Behind the motor of a damper actuator, a one-way roller clutch passes torque from a plastic wheel to this pinion. The clutch's rollers run directly on the pinion. Heights are from the collar of the fixed pin that it turns on.

- Pin: 2.94 mm across.
- It drives a wheel of 72 teeth, module 0.5, shift -0.4, 21.5 mm away, from 0.1 to 3.6 mm.
- Clutch: for a 6 mm shaft, from 9.6 to 15.6 mm.
- The clutch is fixed in the plastic wheel. Its lower end, at 9.6 mm, needs a shoulder to rest on with 0.1 mm of play.
- A plate lies above, at 17.9 mm.
- Torque up to 0.15 Nm; up to about 830 rpm when the spring drives it.
- 60,000 a year, greased for life.

Rollers on bare metal decide the material: the shank must be hard and accurately round. So the pinion is turned from 16MnCr5, hobbed, case-hardened, and ground on the 6 mm shank and in the bore.

The centre distance leaves 2 x 21.5 / 0.5 - 72 = 14 teeth. A shift of +0.4 suits the mating wheel and keeps so small a pinion from being undercut. It also leaves about 1.6 mm of wall between the tooth roots and the 3.03 mm bore.

The load is light: 0.15 Nm at 3.5 mm is 43 N.

The mating wheel needs teeth only up to 3.6 mm, but they run on to 9.5 mm. Their end, 8.4 mm across, is then the shoulder for the clutch, and no separate spacer is needed. The shank goes on to 17.6 mm, 0.3 mm below the plate, with a chamfer that leads it into the clutch.

CAD program (FreeCAD, mm):

```python
"""First pinion. The pin's collar, from which the brief counts heights, is at z = 10.9."""

import math
import FreeCAD as App
import Part
from FreeCAD import Vector


def polar(radius, angle):
    return Vector(radius * math.cos(math.radians(angle)), radius * math.sin(math.radians(angle)), 0)


Z_MIDDLE = 28.8
END_PLAY, FLOAT, LEAD_IN = 0.1, 0.3, 0.3  # what turns has END_PLAY below it and FLOAT above
PILOT_PLAY = 0.03
FIRST_PINION = (0.5, 14, 0.4)  # module, teeth, shift
PRESSURE_ANGLE, BACKLASH = 20, 0.06
FIRST_Z = (11, 20.5, 24.5)
PIN_D = 3
FREEWHEEL_BORE = 6


def tip_r(gear):
    module, teeth, shift = gear
    return module * (teeth / 2 + 1 + shift)


def root_r(gear):
    module, teeth, shift = gear
    return module * (teeth / 2 - 1.25 + shift)


def gear_outline(gear):
    """Involute teeth with round roots, the first one on +x."""
    module, teeth, shift = gear
    pressure = math.radians(PRESSURE_ANGLE)
    pitch_r = module * teeth / 2
    base_r = pitch_r * math.cos(pressure)
    thickness = module * (math.pi / 2 + 2 * shift * math.tan(pressure)) - BACKLASH

    def half_tooth(r):
        rolled = math.acos(min(base_r / r, 1))
        return math.degrees(thickness / 2 / pitch_r + math.tan(pressure) - pressure - math.tan(rolled) + rolled)

    root, tip = root_r(gear), tip_r(gear)
    foot = root + 0.22 * module
    flank = [(r, half_tooth(r)) for r in (foot, (foot + tip) / 2, tip)]
    step, edges = 360 / teeth, []
    for k in range(teeth):
        rising = [polar(r, k * step - half) for r, half in flank]
        falling = [polar(r, k * step + half) for r, half in reversed(flank)]
        next_foot = polar(foot, (k + 1) * step - flank[0][1])
        edges += [Part.Arc(*rising).toShape(),
                  Part.LineSegment(rising[-1], falling[0]).toShape(),
                  Part.Arc(*falling).toShape(),
                  Part.Arc(falling[-1], polar(root, (k + 0.5) * step), next_foot).toShape()]
    return Part.Face(Part.Wire(edges))


bottom, step = FIRST_Z[0], FIRST_Z[1] - END_PLAY
top = Z_MIDDLE - FLOAT

outline = gear_outline(FIRST_PINION)
outline.translate(Vector(0, 0, bottom))
pinion = outline.extrude(Vector(0, 0, step - bottom))

shaft = Part.makeCylinder(FREEWHEEL_BORE / 2, top - step, Vector(0, 0, step))
shaft = shaft.makeChamfer(LEAD_IN, [e for e in shaft.Edges if e.CenterOfMass.z > top - LEAD_IN])
pinion = pinion.fuse(shaft).removeSplitter()

bore = Part.makeCylinder((PIN_D + PILOT_PLAY) / 2, top - bottom + 2, Vector(0, 0, bottom - 1))
result = pinion.cut(bore)
Part.show(result)
```
